- 80 a year, for the cage of a 0.2 g flapping-wing drone.
- The piece closes the rear of an upright post and helps it to resist bending.
- Datum: the craft's centre, at the post's mid-height; x runs outboard.
- A cross wall 0.16 mm thick meets it square at x = 6.1 mm. The wall's three tabs are 0.9 mm high, at heights −2.2, 0 and 2.2 mm.
- Deck and roof lie 6.1 mm apart, face to face, and are 0.16 mm thick. Each has a slot of 0.46 × 0.20 mm centred at x = 6.63 mm.
- On one side of the craft, a drop of glue 0.8 mm across sits on the rear face at x = 6.25 mm, 2.44 mm above the datum, and takes a tether's light pull.
- Load: 0.22 N outboard at mid-height, this piece's half of the thrust.
- Moving live parts lie inboard of x = 5.4 mm; keep 0.4 mm clear of them.

The thrust bends this plate on edge, which is its stiff direction, so thin sheet will do: 0.16 mm carbon-epoxy, laser-cut. The strip runs from x = 5.85 to 6.65 mm. That keeps 0.45 mm from the live parts and gives the glue drop its full 0.8 mm.

Three slots of 0.20 × 1.0 mm take the wall's tabs, with room at the ends for the round corners that the beam leaves. The middle slot is the weak section. With 0.22 N on a 6.1 mm span the moment is 0.34 N·mm, which puts about 26 MPa into the two strips beside the slot, little for carbon.

At top and bottom a tab 0.36 mm wide passes through the plate. It is centred at x = 6.63 mm, so nearly half of it would overhang the strip. A lug 0.2 mm high therefore runs out to x = 7.10 mm behind it, and also bears on the deck or roof. A 0.3 mm radius blends each lug into the strip.

CAD program (OpenSCAD, mm):

```openscad
// Rear flange, drawn flat from the brief's datum: x runs outboard, y is the height and z the thickness.

$fn = 96;

CUT_TOLERANCE = 0.01;  // on each edge of a slot
PLATE_T = 0.16;  // this plate, and the wall, deck and roof that it meets
GLUE = 0.01;  // the least bond line beside a tab
MORTISE_W = PLATE_T + 2 * (GLUE + CUT_TOLERANCE);
RELIEF = 0.05;
POST_H = 6.1;
POST_X0 = 5.85;
POST_X1 = 6.65;
LUG_R = 0.3;
WEB_X = 6.1;
WEB_TAB_Z = [-2.2, 0, 2.2];
WEB_TAB_H = 0.9;
REAR_TAB_X = 6.63;
REAR_TAB_W = 0.36;
REAR_LUG_X = 7.1;
REAR_LUG_H = 0.2;

module post_and_lugs() {
    translate([POST_X0, -POST_H / 2])
        square([POST_X1 - POST_X0, POST_H]);
    for (y = [-POST_H / 2, POST_H / 2 - REAR_LUG_H])
        translate([POST_X0, y])
            square([REAR_LUG_X - POST_X0, REAR_LUG_H]);
}

module outline() {
    difference() {
        union() {
            // round only the inner corners, where the lugs leave the post
            offset(r = -LUG_R) offset(delta = LUG_R)
                post_and_lugs();
            for (y = [-POST_H / 2, POST_H / 2])
                translate([REAR_TAB_X, y])
                    square([REAR_TAB_W, 2 * PLATE_T], center = true);
        }
        for (z = WEB_TAB_Z)
            translate([WEB_X, z])
                square([MORTISE_W, WEB_TAB_H + 2 * RELIEF], center = true);
    }
}

linear_extrude(height = PLATE_T)
    outline();
```
